- A visible half-ring that finishes the sunken channel along the top of a robot's bumper, and moves with it.
- Datum: body axis, floor z 0, x rearward, mm.
- Channel in the bumper: floor at z 74.6 from radius 162 outward; outer wall at radius 172.2; rim top at z 79.
- Four slots, 7 mm wide, pierce the channel's floor out to radius 172 and must be hidden.
- Fixed bezel inboard: edge at radius 164, underside z 77.2. Fixed deck edge: radius 155.
- The bumper moves 4 mm rearward. A fixed trim continues the ring from x 4.3.
- No load but wiping and light knocks.

Travel settles this shape: the trim must slide 4 mm under a bezel that stands still. Its flat part is therefore 1.8 mm thick and tops out at z 76.4, which leaves 0.8 mm below the bezel.

An upright lip at the outer edge rises to z 78.8, just under the bumper's rim, and stiffens the thin half-ring. Pushed fully back, it still clears the bezel by about 2.5 mm. The ends stop at x -0.5, so 0.8 mm remains to the fixed trim at full travel.

The ring spans radius 162 to 172.1 and so covers the four slots. It is moulded in ABS, gated in the middle so that both arms fill alike, and taped down, since nothing pulls on it.

The model, in CadQuery:

```python
"""Front trim."""

import math
import cadquery as cq


def tan(degrees):
    return math.tan(math.radians(degrees))


BODY_R, LEAN, SKIRT_Z, RIM_Z, RIM_W = 176, 2, 20, 79, 1.6
TROUGH_Z, TRIM_R, TRIM_T = 74.6, 162, 1.8
BUMPER_END = -0.5


def wall_r(z):
    """Outer radius of the leaning wall."""
    return BODY_R - (z - SKIRT_Z) * tan(LEAN)


def rim_trim(x0, x1):
    outer = wall_r(RIM_Z) - RIM_W - 0.2
    ring = (
        cq.Workplane("XZ")
        .polyline([
            (TRIM_R, TROUGH_Z), (outer, TROUGH_Z), (outer - 0.06, RIM_Z - 0.2), (outer - 1.1, RIM_Z - 0.2),
            (outer - 1.9, TROUGH_Z + TRIM_T), (TRIM_R, TROUGH_Z + TRIM_T),
        ])
        .close()
        .revolve(360, (0, 0, 0), (0, 1, 0))
        .edges("%CIRCLE")
        .edges(cq.selectors.RadiusNthSelector(1))
        .fillet(1)
    )
    block = (
        cq.Workplane("XY", origin=(0, 0, TROUGH_Z))
        .center((x0 + x1) / 2, 0)
        .rect(x1 - x0, 400)
        .extrude(RIM_Z - TROUGH_Z, taper=1.5)
    )
    return ring.intersect(block)


def make_front_trim():
    return rim_trim(-200, BUMPER_END)


result = make_front_trim()
```
